Please design the part that holds a thermal gas sensor in the block of our flow controller and keeps its chip in line with the flow. The datum is the sensor's axis at the block's top face, with y pointing downstream. The sensor's 9.0 mm shoulder is level with that face. On it stands a boss 7.0 mm in diameter and 1.2 mm high, with a flat 2.9 mm from the axis on the -y side. The block has M2.5 tapped holes at (-5, 5) and (5, -5). A hexagonal board pillar, 4 mm across flats, stands at (-5, -6). Gas at the 0.5 MPa proof pressure pushes the sensor outwards with 28 N, taken over its 8.4 mm seal gland, and the squeezed O-ring adds to that. No gas reaches this part; it sees indoor air at 0 to 50 °C. Each controller has one, and we make 5,000 a year.

The sensor needs holding down and must not turn, and a flat plate under two screws does both. As no gas touches it, zinc-plated DC01 sheet is enough, laser-cut in one pass.

The opening follows the boss and its flat with 0.08 mm of play. The flat's corners lie 1.96 mm from its middle, so the centred sensor can turn about 2.3° in the plate (0.08 / 1.96), or twice that off centre.

The outline is a round middle of 5.3 mm radius with two ears of 3 mm radius round 2.7 mm screw holes. The middle passes the pillar's corners by at least 0.2 mm (7.81 - 2.31 - 5.3).

Beside the opening two strips 1.72 mm wide carry the bending. At 1.2 mm thick, the boss's own height, the gas load gives them about 76 MPa: 14 N x 4.5 mm over 0.83 mm³. That leaves part of the steel's strength for the O-ring's push, which is to be tested.

CAD program (FreeCAD, mm):

```python
"""Sensor plate."""

import math

import FreeCAD as App
import Part
from FreeCAD import Vector

SENSOR_EARS = [(-5, 5), (5, -5)]
SENSOR_PLATE = 1.2


def sensor_key(play=0):
    """The flatted boss that lines the chip up with the flow."""
    radius = 3.5 + play
    flat = 2.9 + play
    x = (radius**2 - flat**2) ** 0.5
    a, b = Vector(x, -flat, 0), Vector(-x, -flat, 0)
    arc = Part.Arc(a, Vector(0, radius, 0), b).toShape()
    return Part.Face(Part.Wire([arc, Part.makeLine(b, a)]))


def lozenge(middle, end, ears):
    """Outline of a two-screw flange: a round middle and two round ends, joined by tangents."""
    ear = Vector(*ears[1], 0)
    slope = (middle - end) / ear.Length
    normal = Vector(slope, (1 - slope**2) ** 0.5, 0)
    a, b = normal * middle, normal * end + Vector(ear.Length, 0, 0)
    tip = ear.Length + end
    outline = Part.Wire([
        Part.Arc(Vector(b.x, -b.y, 0), Vector(tip, 0, 0), b).toShape(),
        Part.makeLine(b, a),
        Part.Arc(a, Vector(0, middle, 0), Vector(-a.x, a.y, 0)).toShape(),
        Part.makeLine(Vector(-a.x, a.y, 0), Vector(-b.x, b.y, 0)),
        Part.Arc(Vector(-b.x, b.y, 0), Vector(-tip, 0, 0), Vector(-b.x, -b.y, 0)).toShape(),
        Part.makeLine(Vector(-b.x, -b.y, 0), Vector(-a.x, -a.y, 0)),
        Part.Arc(Vector(-a.x, -a.y, 0), Vector(0, -middle, 0), Vector(a.x, -a.y, 0)).toShape(),
        Part.makeLine(Vector(a.x, -a.y, 0), Vector(b.x, -b.y, 0)),
    ])
    angle = math.degrees(math.atan2(ear.y, ear.x))
    return Part.Face(outline).rotated(Vector(0, 0, 0), Vector(0, 0, 1), angle)


up = Vector(0, 0, SENSOR_PLATE)
p = lozenge(5.3, 3, SENSOR_EARS).extrude(up)
p = p.cut(sensor_key(0.08).extrude(up))
for x, y in SENSOR_EARS:
    p = p.cut(Part.makeCylinder(1.35, SENSOR_PLATE, Vector(x, y, 0)))

result = p
Part.show(result)
```
